One pin design is to serve two places in a drone's folding leg. Both places have 6 mm bores in line, and the outermost faces are 44 mm apart.

In the first, the pin sits in two fixed 6 mm plates, centred 38 mm apart. The leg swings 80° on it, through plastic bushes centred 25.6 mm apart, and presses with 1,030 N in a hard landing.

In the second, the pin joins two plastic blocks that slide in slots in those same plates. Two links, centred 22.4 mm apart, push on it with 1,200 N together, and the plates take that load through the blocks, again 38 mm apart.

There is 14 mm of free space outside each face. Dealers must be able to take the pin out and refit it with hand tools. Every gram counts, and the joint works outdoors without a seal. Make 320 a year.

The second place decides the strength. Each link pushes with 600 N, 7.8 mm inside the plate that resists it, so the pin bends under 4,680 N mm. On a 5.97 mm shank that is 224 MPa. Titanium grade 2 yields at about 275 MPa and needs no coating outdoors. Steel would be stronger but weigh about 11 g in place of 6.

The pin is turned from bar. The shank is 0.03 mm under the 6 mm bores, so it turns freely with little rattle. A 10 mm head, 1.5 mm thick, stops one end. At the other, a groove 5 mm in diameter and 0.75 wide takes a standard E-clip, which comes off with pliers.

From head to groove is 44.4 mm, which leaves 0.4 mm end play over the 44 mm stack. The groove lies outside the stack, where the pin doesn't bend. A 0.3 mm chamfer leads the tail into the bores.

The part in CadQuery (millimetres):

```python
"""Pivot pin."""

import cadquery as cq

PIVOT_D = 6
CHEEK_Y = 19
CHEEK_T = 6
RUNNING_PLAY = 0.03
END_PLAY = 0.4
PIVOT_PIN = (PIVOT_D, 2 * CHEEK_Y + CHEEK_T + END_PLAY, 10, 5, 0.75)  # shank, grip, head, and the groove of a DIN 6799 clip; the sliding blocks have the same pin
PIN_HEAD_T, PIN_TAIL, PIN_CHAMFER = 1.5, 1.5, 0.3


def clip_pin(d, grip, head, groove_d, groove_w):
    """A headed pin for an E-clip; its shank points to -z."""
    r, end = (d - RUNNING_PLAY) / 2, grip + groove_w + PIN_TAIL
    return (
        cq.Workplane("XY")
        .circle(r)
        .extrude(-end)
        .faces("<Z")
        .chamfer(PIN_CHAMFER)
        .union(cq.Workplane("XY").circle(head / 2).extrude(PIN_HEAD_T))
        .cut(cq.Workplane("XY", origin=(0, 0, -grip)).circle(d).circle(groove_d / 2).extrude(-groove_w))
    )


result = clip_pin(*PIVOT_PIN)
```
